Inside an underwater cutter head, slurry must get from a suction chamber at the bottom to a hose coupling on top, past the motor in the middle. Depths are from the housing's top plane, offsets from its axis, all toward one side.
- Top: the neck passes through the lid, which is bolted down on the plane, and is welded to it. The coupling is welded on 40 mm above the plane, at 37 mm offset. The hose tails and pump beyond have a 58.5 mm bore.
- Bottom: the pipe plugs into an upright socket at 112 mm offset, with its floor 314 mm deep. The socket's lip ring suits a 63.5 mm pipe.
- Motor: its body reaches 42 mm from the axis below 212 mm depth; its hose ends reach 34 mm, from 157 mm down.
- A ring of 132 mm inner radius lies 156 mm deep.
- The flow is 60 m³/h of abrasive silt; 30 a year.

A straight pipe below the coupling would run into the motor, so the neck steps aside by 75 mm and ends upright again. Two bends of 28 degrees do it, one way and back, on a 115 mm radius with 102 mm of straight between. The gentle angle spares the walls from grit and leaves about 14 mm beside the motor's hose ends.

The socket's ring asks for 63.5 mm outside and the pump for a 58.5 mm bore, which leaves a 2.5 mm wall. At 60 m³/h the slurry moves at 6.2 m/s, fast enough to keep silt afloat.

Straight ends of 80 and 72 mm bring the height to 350 mm. The lower tip stops 4 mm above the socket's floor, so it never bottoms before the top is seated.

The tube is 304 stainless, since paint wouldn't last in the stream or under the sliding lip. It is bent on a mandrel, which keeps the bore round.

A square outer edge on the lower tip could cut the lip ring as it is pushed in, so that edge has a smooth 1.5 mm radius. This leaves 1 mm of the wall flat at the tip.

The model, in OpenSCAD:

```openscad
// Suction neck. Steps aside past the motor and plugs into the suction chamber's socket; it comes out with the lid.
//
// Drawn from its upper end, 40 above the housing's top plane: z runs down, x away from the housing's axis.

$fn = 96;

T3 = 3.04;
T10 = 9.53;
PIPE_BEND_R = 115;
HOSE_BORE = 63.5;
SHELL_L = 392;
NECK_L = 40;
FLOOR_W = SHELL_L - T10;
HOOD_H = 60;
NECK_WALL = 2.5;
NECK_LEGS = [80, 102];  // the third leg is worked out below, so that the neck ends short of its socket's floor
NECK_TURN = 28;
NECK_SHORT = 4;
NECK_THROAT_H = 5;
NECK_TIP_R = 1.5;  // spreads the socket's lip ring without cutting it

HOOD_W = FLOOR_W - HOOD_H;
NECK_JOG = 2 * PIPE_BEND_R * sin(NECK_TURN) + NECK_LEGS[1] * cos(NECK_TURN);
NECK_STEP = 2 * PIPE_BEND_R * (1 - cos(NECK_TURN)) + NECK_LEGS[1] * sin(NECK_TURN);
NECK_RUN = [
    NECK_LEGS[0],
    NECK_LEGS[1],
    round(NECK_L + HOOD_W - T3 - NECK_THROAT_H - NECK_SHORT - NECK_LEGS[0] - NECK_JOG)
];
NECK_END = NECK_RUN[0] + NECK_JOG + NECK_RUN[2];

d = HOSE_BORE;
wall = NECK_WALL;

// Stations along the centre line: [x, z, tilt toward x]
path = [
    [0, 0, 0],
    for (a = [0 : NECK_TURN])
        [PIPE_BEND_R * (1 - cos(a)), NECK_RUN[0] + PIPE_BEND_R * sin(a), a],
    for (i = [0 : NECK_TURN])
        let (a = NECK_TURN - i)
        [NECK_STEP - PIPE_BEND_R * (1 - cos(a)),
         NECK_RUN[0] + NECK_JOG - PIPE_BEND_R * sin(a), a],
    [NECK_STEP, NECK_END, 0]
];
last = len(path) - 1;

// Rings of the skin: [x, z, tilt, radius], down the outside and back up the bore
rings = [
    for (i = [0 : last - 1])
        [path[i][0], path[i][1], path[i][2], d / 2],
    // the lower tip, outside only
    for (k = [0 : 12])
        let (a = k * 7.5)
        [NECK_STEP, NECK_END - NECK_TIP_R * (1 - sin(a)), 0,
         d / 2 - NECK_TIP_R * (1 - cos(a))],
    for (i = [0 : last])
        let (s = path[last - i])
        [s[0], s[1], s[2], d / 2 - wall]
];

// Joins closed rings into a tube; the last ring meets the first.
module ring_skin(rings) {
    n = $fn;
    m = len(rings);
    points = [
        for (s = rings, j = [0 : n - 1])
            let (t = 360 * j / n)
            [s[0] + s[3] * cos(t) * cos(s[2]),
             s[3] * sin(t),
             s[1] - s[3] * cos(t) * sin(s[2])]
    ];
    faces = [
        for (i = [0 : m - 1], j = [0 : n - 1])
            let (
                i2 = (i + 1) % m,
                j2 = (j + 1) % n,
                p = i * n + j,
                q = i2 * n + j,
                r = i2 * n + j2,
                s = i * n + j2
            )
            each [[p, q, r], [p, r, s]]
    ];
    polyhedron(points = points, faces = faces, convexity = 6);
}

ring_skin(rings);
```
